The mechanism of a three-jaw gripper sits in a pocket that opens to the front. It needs a cover that keeps most chips and dirt out and comes off for service.

- Housing face at z = 33. Midway between the jaws the pocket's walls are 10.9 mm from the axis and the face ends 18.9 mm out.
- Three M2.5 threads, 5 mm deep, 14.5 mm from the axis, midway between the jaws.
- Jaws at 0, 120 and 240 degrees: their upper part starts 13.4 mm from the axis when closed and moves outwards 2.1 mm. A lower step at z = 32.8 starts at 11 mm and moves with it.
- Fingers, 8 mm wide, pass over the cover with their underside at z = 34.4.
- The mechanism below stays under z = 31.7. No working load.
- Light cutting oil; 1,500 a year.

With 1.4 mm between housing and fingers, a flat sheet is the obvious form. One millimetre of 304 leaves 0.4 mm under the fingers and needs no coating against oil and damp. It is laser-cut and tumbled, with no tool to pay for.

The outline is a triangle with its points cut off. Each long side faces a jaw at 13.1 mm from the axis, 0.3 mm short of the closed jaw. When the jaw opens, its lower step has moved out to the same 13.1 mm, so the gap in front of the jaw stays covered. Small openings remain beside the jaws' necks.

The points are cut off 18.8 mm from the axis, just inside the edge of the housing's face, and are 8.6 mm wide before the 1 mm corner radii. Three 2.7 mm holes take M2.5 button-head screws, which stand between the fingers, clear of their travel.

The model, in build123d:

```python
"""Front plate. Its underside is z = 0 here and lies on the housing's face, the brief's z = 33."""

import math
from build123d import *

MOUNT_ANGLES = (60, 180, 300)
CLEAR = {2: 2.2, 2.5: 2.7, 3: 3.4, 4: 4.3}
PLATE_T, PLATE_TIP, PLATE_TIP_W = 1, 18.8, 8.6
PLATE_CORNER = 1
PLATE_SCREW_R = 14.5
PLATE_THREAD = 2.5


def polar(r, angle):
    return r * math.cos(math.radians(angle)), r * math.sin(math.radians(angle))


def trefoil(tip, width, angles):
    """Corners of a triangle whose points are cut off to a width, at the distance tip."""
    return [tuple(Vector(tip, side * width / 2).rotate(Axis.Z, a))[:2] for a in angles for side in (-1, 1)]


with BuildPart() as plate:
    with BuildSketch() as outline:
        Polygon(*trefoil(PLATE_TIP, PLATE_TIP_W, MOUNT_ANGLES), align=None)
        fillet(outline.vertices(), PLATE_CORNER)
        with Locations([polar(PLATE_SCREW_R, a) for a in MOUNT_ANGLES]):
            Circle(CLEAR[PLATE_THREAD] / 2, mode=Mode.SUBTRACT)
    extrude(amount=PLATE_T)

result = plate.part
```
